We need a ring that joins a robot's last wrist joint to its tool flange and holds a lit band between them. Measure down from the joint's output face. The joint is 75 mm across there, with a 54.9 mm spigot 3 mm long and a 3.02 mm hole at 0° on a 64 mm circle. That hole slides over a 3 x 8 mm dowel, which is pressed 4.5 mm deep into our ring. Eight M3 screws on the same circle, the first at 22.5°, pass through to the tool flange, whose face lies at 16 mm and has a 58 mm bore 1.7 mm deep. A clear ring, 75 mm outside and 71.6 mm inside, stands on that face and is 8.95 mm high; it must not be clamped. Behind it goes an adhesive LED strip 5 mm wide and 1 mm thick, its leads passing inward at 270°. The joint's peak torque is 36 N m. Yearly need: 1,000.

Everything here is concentric, so the collar is turned from 6061 and drilled.

A 55 mm bore runs right through; it takes the joint's spigot and leaves the middle free for wires. At the bottom a lip 57.96 mm across and 1.5 mm long centres the tool flange. The top is 75 mm wide for 7 mm and covers the clear ring, with 16 − 7 − 8.95 = 0.05 mm of play. Below that a land of 71.4 mm, 1.5 mm high, centres the ring.

The strip's seat is 68.6 mm across. That leaves 1.5 mm to the ring: 1 mm for the strip and 0.5 mm of air. The price is thin metal outside the screw holes, 34.3 − 33.7 = 0.6 mm. It only backs the strip; the clamping force runs down the ring between the holes and inside them.

A 5.5 mm radial hole at 270° lets the leads through, midway between two screws. At 0° a hole in the top, reamed to 3 mm and 4.5 mm deep, holds the pressed dowel.

CAD program (FreeCAD, mm):

```python
"""Tool collar."""

import math
import FreeCAD as App
import Part
from FreeCAD import Vector

CLEARANCE = {2.5: 2.9, 3: 3.4, 4: 4.5, 5: 5.5, 6: 6.6, 8: 9}
DRILL_POINT = 140
LEAD_IN = 0.3
PILOT_PLAY = 0.04
FLANGE_RIM = 3.5
DOWEL = 3
DOWEL_LENGTH = 8

d = 75  # housing
link_screws = (3, 8, 64)  # thread, count, circle
pilot_d = 55
link_angle = 22.5  # of the first link screw

LIGHT_TOP = -7
LIGHT_BOTTOM = -16
LIGHT_SEAT = 71.4
LIGHT_LAND = 1.5
LIGHT_Z = (LIGHT_TOP + LIGHT_BOTTOM) / 2
STRIP_SEAT = 68.6
STRIP_WIDTH = 5
STRIP_ANGLE = 270
COLLAR_PILOT = 58
COLLAR_REACH = 1.5


def polar(radius, angle, z=0):
    return Vector(radius * math.cos(math.radians(angle)), radius * math.sin(math.radians(angle)), z)


def circle_of(count, diameter, z=0):
    """Evenly spaced places; the first lies half a step from +x."""
    return [polar(diameter / 2, (k + 0.5) * 360 / count, z) for k in range(count)]


def revolved(points):
    """A round solid about Z from its half section through (radius, z)."""
    corners = [Vector(r, 0, z) for r, z in points]
    face = Part.Face(Part.makePolygon(corners + corners[:1]))
    return face.revolve(Vector(0, 0, 0), Vector(0, 0, 1), 360)


def tool_collar_body():
    """The round piece, with a lead-in on each square outer corner."""
    foot = LIGHT_BOTTOM - COLLAR_REACH
    ledge = LIGHT_TOP - LIGHT_LAND
    bore, pilot = pilot_d / 2, (COLLAR_PILOT - PILOT_PLAY) / 2
    strip, light, rim = STRIP_SEAT / 2, LIGHT_SEAT / 2, d / 2
    c = LEAD_IN
    return revolved([
        (bore + c, foot), (pilot - c, foot), (pilot, foot + c),
        (pilot, LIGHT_BOTTOM), (strip - c, LIGHT_BOTTOM), (strip, LIGHT_BOTTOM + c),
        (strip, ledge), (light - c, ledge), (light, ledge + c),
        (light, LIGHT_TOP), (rim - c, LIGHT_TOP), (rim, LIGHT_TOP + c),
        (rim, -c), (rim - c, 0),
        (bore + c, 0), (bore, -c), (bore, foot + c),
    ])


def dowel_hole():
    """A reamed hole, drilled a little deeper than the reamer goes."""
    depth = DOWEL_LENGTH - FLANGE_RIM
    drilled = depth + 0.6
    core = DOWEL - 0.2
    point = core / 2 / math.tan(math.radians(DRILL_POINT / 2))
    return revolved([(0, 0), (DOWEL / 2, 0), (DOWEL / 2, -depth), (core / 2, -depth), (core / 2, -drilled), (0, -drilled - point)])


def tool_collar_holes():
    """The radial hole passes the light strip's leads."""
    thread, count, circle = link_screws
    length = COLLAR_REACH - LIGHT_BOTTOM
    screws = [Part.makeCylinder(CLEARANCE[thread] / 2, length, spot) for spot in circle_of(count, circle, -length)]
    dowel = dowel_hole().translated(polar(circle / 2, link_angle - 180 / count))
    window = Part.makeCylinder((STRIP_WIDTH + 0.5) / 2, (LIGHT_SEAT - pilot_d) / 2 + 0.5,
                               polar(LIGHT_SEAT / 2, STRIP_ANGLE, LIGHT_Z), polar(-1, STRIP_ANGLE))
    return screws + [dowel, window]


collar = tool_collar_body()
for hole in tool_collar_holes():
    collar = collar.cut(hole)

result = collar
Part.show(result)
```
